Needed: 800 a year of the fixed journal on which a track robot's wheel pair rocks by about 5 degrees each way. The rocking plate carries two plastic bushes of 12 mm bore with 20 mm flanges, 14 mm over both flanges; an M8 screw clamps the journal between an aluminium carrier plate, with an 8.5 mm hole, and a 24 mm washer at the outer end. Up to 220 N acts on the wheels 52 mm out from the carrier, in water and grit.

The screw must clamp the journal hard while the plate stays free. The bearing length is therefore 14.2 mm for 14 mm of bushes, which leaves 0.2 mm of end play. The diameter is 11.94 mm in a 12 mm bore.

The load tilts the sleeve on the soft carrier with 220 N × 52 mm = 11.4 N m. A plain 12 mm end round the 8.5 mm hole has a section modulus of only 124 mm³ and would press with 92 MPa on top of the clamping. A flange of 22 mm, less its chamfer, raises that to about 940 mm³ and 12 MPa. It is 2 mm thick and also gives the inner bush a full face to rub on.

Stainless 303 stands the water and turns easily. The bore is 8.2 mm, close on the M8 screw.

CAD program (CadQuery, mm):

```python
"""Bogie sleeve. z = 0 is its outer end, under the washer; Z points to the carrier, on which the flange stands."""

import cadquery as cq

LEAD_IN = 0.3  # chamfer on turned edges
LINK_T = 12
BUSH = 12
BUSH_T = 1
SLEEVE_BORE, SLEEVE_PLAY, SLEEVE_END_PLAY, SLEEVE_HEAD, SLEEVE_HEAD_T = 8.2, 0.06, 0.2, 22, 2


def pivot_sleeve(plate):
    length, d = plate + 2 * BUSH_T + SLEEVE_END_PLAY, BUSH - SLEEVE_PLAY
    return (
        cq.Workplane("XY")
        .circle(d / 2)
        .extrude(length)
        .faces(">Z")
        .workplane()
        .circle(SLEEVE_HEAD / 2)
        .extrude(SLEEVE_HEAD_T)
        .faces(">Z")
        .workplane()
        .hole(SLEEVE_BORE)
        # both ends, then the underside of the flange
        .faces("<Z or >Z")
        .edges()
        .chamfer(LEAD_IN)
        .edges("%CIRCLE")
        .edges(cq.selectors.RadiusNthSelector(-1))
        .edges("<Z")
        .chamfer(LEAD_IN)
    )


result = pivot_sleeve(LINK_T)
```
